At the top of a robot's mast, a camera head stands on a folded steel neck. This part joins the two. Datum: the vertical axis of the head's cable, and the neck's level top edge.

- Neck: two upright S235 cheeks, 3 mm thick, 40.8 mm apart inside. Their top edges run from 8 mm behind to 11 mm ahead of the axis.
- Head: flat underside with two M4 threads, 14 mm to the left and right of the axis.
- A plug of 12 x 6.5 mm must pass along the axis.
- Covers leave room from 14 mm behind to 14 mm ahead of the axis, 52 mm wide.
- A hand may push the head with 300 N in any level direction, up to 83 mm above its underside.
- Indoors. Yearly need: 150.

The worst push is fore and aft: 300 N x 83 mm, with about 13 mm from the screws to the plate's edge, pulls each M4 screw with some 960 N. The plate spans the 6.4 mm from screw to cheek. Across the cable's hole, where 10.5 mm of its width is left, a 5 mm plate of S235 sees about 140 MPa; at 3 mm it would see 390 MPa and yield.

S235 also welds to the cheeks. The plate is laser cut, its holes are drilled, and it is zinc plated together with the neck.

It is 26.5 x 50 mm. That covers the cheeks' full edges and stands 1.6 mm past each outer face, which gives the weld a corner, and it stays inside the covers. The 16 mm hole passes the plug, whose diagonal is under 14 mm. The two 4.5 mm holes leave 3.75 mm of steel beside it, and the screw heads clear the cheeks by 2.9 mm.

The model, in CadQuery:

```python
"""Head plate. Welded across the neck's cheeks

x points ahead, y to the left, z up from the robot's floor. The axis of the head's cable is at x = 336, y = 0, and the neck's top edge at z = 1102."""

import cadquery as cq

HEAD_PLATE_X, HEAD_PLATE_W, HEAD_PLATE_T = (322.5, 349), 50, 5
HEAD_X = 323
HEAD_Z = 1107
HEAD_PORT_D = 16
HEAD_PORT_X = 13
HEAD_SCREW_Y = 14
CLEAR = {3: 3.4, 4: 4.5, 5: 5.5, 6: 6.6, 8: 9}  # ISO 273 medium


def grid(xs, ys):
    return [(x, y) for x in xs for y in ys]


def level(z):
    return cq.Workplane("XY", origin=(0, 0, z))


NECK_TOP = HEAD_Z - HEAD_PLATE_T
HEAD_SCREWS, HEAD_PORT = grid([HEAD_X + HEAD_PORT_X], (HEAD_SCREW_Y, -HEAD_SCREW_Y)), (HEAD_X + HEAD_PORT_X, 0)

rear, front = HEAD_PLATE_X
plate = (
    level(NECK_TOP)
    .center((rear + front) / 2, 0)
    .rect(front - rear, HEAD_PLATE_W)
    .extrude(HEAD_PLATE_T)
    .edges("|Z")
    .fillet(3)
)
screws = level(NECK_TOP).pushPoints(HEAD_SCREWS).circle(CLEAR[4] / 2).extrude(HEAD_PLATE_T)
port = level(NECK_TOP).pushPoints([HEAD_PORT]).circle(HEAD_PORT_D / 2).extrude(HEAD_PLATE_T)

result = plate.cut(screws).cut(port)
```
